- Joins a lid's inner frame to its hinge and carries the rear end of the shaft that presses the heater down.
- Datum, lid shut: deck at the block's centre; x right, y back, z up (mm).
- Hinge: axis y 76, z 15. Pins of 5.95 diameter; friction washers leave |x| 59 to 61 for the lid's arms.
- Shaft bush: 8 outside, axis x 0, z 51, y 50 to 54.
- Tie plates: lie against y 51, from |x| 36.5 outwards, z 16 to 31.
- Guide post: stands on z 14 at (46, 60). Liner: hangs under z 12 at (±24, 61).
- A carrier arm descends to z 33.5 at x 34 to 58.
- The lid's cable crosses the hinge's axis near x -20 and must be held there; the heater's cable is held near x 28, z 53.
- Worst load: shaft 125 N up, each hinge pin 53 N down.
- Yearly need: 1,500.

The clamping force comes in at the shaft and leaves at the hinge. I make bearing, foot and both hinge arms from one 2 mm sheet of S355, laser-cut and bent, so no joint lies between them.

The arms are bent back from the upright's ends and fill the 2 mm between the washers. Each pin's 53 N acts 24 mm behind the upright and twists its 13.5 mm high end: 53 x 24 / (0.302 x 13.5 x 2²) = 78 MPa of shear at most, well below yield. The 0.302 is the handbook's factor for a section 6.75 times as high as thick.

The shoulders end at z 31, 2.5 mm under the carrier's arm. Between them the upright rises 60 mm wide to the bush.

A finger on the foot reaches to the hinge's axis. A cable tied there only twists as the lid opens. The heater's cable gets a slot for its tie beside the bush.

Post and liner holes are drilled after bending, as they lie close to the bend. Bush seat and hinge holes are reamed in the welded frame, so welding cannot put them out of line.

The part in FreeCAD (millimetres):

```python
"""Rear bracket."""

import FreeCAD as App
import Part
from FreeCAD import Vector

TIE_X = -20
HINGE_Y = 76
HINGE_Z = 15
HINGE_X = 59
HINGE_PIN = 6
STEEL = 2
FOOT_Z = 12
BRACKET_Y = 51
FOOT_Y = 67.5
SHOULDER_Z = 31
UPRIGHT_X = 30
ROOT_Z = FOOT_Z + 2 * STEEL
REAR_SCREWS = [(-24, 61), (24, 61)]
POSTS = [(-46, -60), (46, 60)]
KNOB_Z = 51
JOURNAL_D = 6
BUSH_SEAT = JOURNAL_D + 2


def bend(centre, first, second, length, t):
    """A quarter bend in sheet, inner radius t, between two directions from its centre."""
    axis = first.cross(second)
    start = centre - axis * (length / 2)
    middle = (first + second).normalize()
    wire = Part.Wire([
        Part.makeLine(start + first * t, start + first * (2 * t)),
        Part.Arc(start + first * (2 * t), start + middle * (2 * t), start + second * (2 * t)).toShape(),
        Part.makeLine(start + second * (2 * t), start + second * t),
        Part.Arc(start + second * t, start + middle * t, start + first * t).toShape(),
    ])
    return Part.Face(wire).extrude(axis * length)


def mirrored(half):
    """An outline that is symmetric about x = 0, from its right half."""
    return [*half, *[(-x, y) for x, y in reversed(half)]]


def plate(points, thickness):
    """A flat plate from its outline and its thickness vector."""
    return Part.Face(Part.makePolygon(points + points[:1])).extrude(thickness)


def rounded(sheet, radius, where):
    """Round the corners of a plate, at the edges through its thickness."""
    edges = [e for e in sheet.Edges if abs(e.Length - STEEL) < 1e-6 and where(e.CenterOfMass)]
    return sheet.makeFillet(radius, edges)


REAR_HOLES = [(Vector(x, y, FOOT_Z), 3.4) for x, y in POSTS + REAR_SCREWS if y > 0]

t, half, root = STEEL, 52, ROOT_Z

foot = Part.makeBox(2 * half, FOOT_Y - BRACKET_Y - 2 * t, t, Vector(-half, BRACKET_Y + 2 * t, FOOT_Z))
foot = rounded(foot, 2, lambda c: c.y > FOOT_Y - 0.01)
# a finger on the hinge's axis for the cable tie
finger = Part.makeBox(6, HINGE_Y + 2 - FOOT_Y, t, Vector(TIE_X + 9 - 3, FOOT_Y, FOOT_Z))
finger_end = Part.makeBox(14, 4, t, Vector(TIE_X + 2 - 7, HINGE_Y - 2, FOOT_Z))
foot_bend = bend(Vector(0, BRACKET_Y + 2 * t, root), Vector(0, 0, -1), Vector(0, -1, 0), 2 * half, t)

outline = mirrored([
    (half, root),
    (half, root + 1.5),
    (HINGE_X - t, root + 1.5),
    (HINGE_X - t, SHOULDER_Z),
    (UPRIGHT_X, SHOULDER_Z),
    (UPRIGHT_X, KNOB_Z + 10),
])
upright = plate([Vector(x, BRACKET_Y, z) for x, z in outline], Vector(0, t, 0))
upright = rounded(upright, 1.5, lambda c: abs(c.x) < UPRIGHT_X + 1)
upright = upright.cut(Part.makeCylinder(BUSH_SEAT / 2, t, Vector(0, BRACKET_Y, KNOB_Z), Vector(0, 1, 0)))
# slot for a cable tie
upright = upright.cut(Part.makeBox(3, t, 6, Vector(UPRIGHT_X - 5.5 - 1.5, BRACKET_Y, KNOB_Z + 2 - 3)))

parts = [finger, finger_end, foot_bend, upright]
for s in (-1, 1):
    parts.append(bend(
        Vector(s * (HINGE_X - t), BRACKET_Y + 2 * t, (root + 1.5 + SHOULDER_Z) / 2),
        Vector(0, -1, 0), Vector(s, 0, 0), SHOULDER_Z - root - 1.5, t,
    ))
    x = s * (HINGE_X + t / 2) - t / 2
    ear = plate([
        Vector(x, BRACKET_Y + 2 * t, root + 1.5),
        Vector(x, FOOT_Y - 4, root + 1.5),
        Vector(x, HINGE_Y - 5, HINGE_Z - 6),
        Vector(x, HINGE_Y + 6, HINGE_Z - 6),
        Vector(x, HINGE_Y + 6, HINGE_Z + 10),
        Vector(x, HINGE_Y - 4, HINGE_Z + 10),
        Vector(x, FOOT_Y - 4, SHOULDER_Z),
        Vector(x, BRACKET_Y + 2 * t, SHOULDER_Z),
    ], Vector(t, 0, 0))
    ear = rounded(ear, 6, lambda c: c.y > HINGE_Y + 6 - 0.01)
    parts.append(ear.cut(Part.makeCylinder(HINGE_PIN / 2, t, Vector(x, HINGE_Y, HINGE_Z), Vector(1, 0, 0))))

bracket = foot.multiFuse(parts).removeSplitter()
for at, d in REAR_HOLES:
    bracket = bracket.cut(Part.makeCylinder(d / 2, STEEL, at))

result = bracket
Part.show(result)
```
